Cold exhaust air leaves a pump through an opening in the underside of its plastic block, which is closed by a metal plate. This part seals the two.

Datum: the centre of the opening.
- The block's rim is 108 x 130 mm outside and 3.3 mm wide. The plate measures 107 x 129 mm and has a 24 mm outlet in the middle.
- Four M6 screws at (±45, ±44) mm. Round each, a pad 10 mm across stands 1.6 mm out of the block and stops the plate.
- Exhaust comes in pulses. If the silencer ices up, pressure can reach 8.6 bar.
- The air is cold, moist and slightly oily.
- The seal is laid in place from below and must not fall into several pieces.
- 3,000 a year, with no costly tooling.

The pads fix the gap at 1.6 mm, so a 2 mm sheet is squeezed by 20% whatever the screws' torque. Nitrile of 65 Shore A stands the oil. A steel-rule die cuts it in one stroke and is cheap at this volume.

The outline is 107 x 129 mm, the same as the plate. The rim to be sealed is only 3.3 mm wide, and a frame that narrow would be limp and hard to place. I therefore let the gasket reach inward to a window of 72 x 112 mm, where the plate backs it. The window leaves the outlet well clear.

The screw holes are 10.4 mm, so that the gasket drops over the 10 mm pads and is located by them. At least 3.3 mm of rubber remains outside each hole and 3.8 mm toward the window, enough for the die to cut cleanly.

The model, in OpenSCAD:

```openscad
// Muffler gasket.

$fn = 96;

GASKET = 2;
BOTTOM_Y = 65;
PLATE_SCREWS = [for (y = [44, -44], x = [45, -45]) [x, y]];
VALVE_X = 53.5;
PLATE_PAD = 10;  // the plate stands on a pad of the block round each insert, which sets the gasket's gap

hole = PLATE_PAD + 0.4;

module rounded_rect(size, r) {
    offset(r = r)
        square([size.x - 2 * r, size.y - 2 * r], center = true);
}

module window() {
    rounded_rect([2 * 36, 2 * 56], 0.8);
}

module gasket() {
    linear_extrude(GASKET)
        difference() {
            rounded_rect([2 * VALVE_X, 2 * (BOTTOM_Y - 0.5)], 1.5);
            window();
            for (p = PLATE_SCREWS)
                translate(p)
                    circle(d = hole);
        }
}

gasket();
```
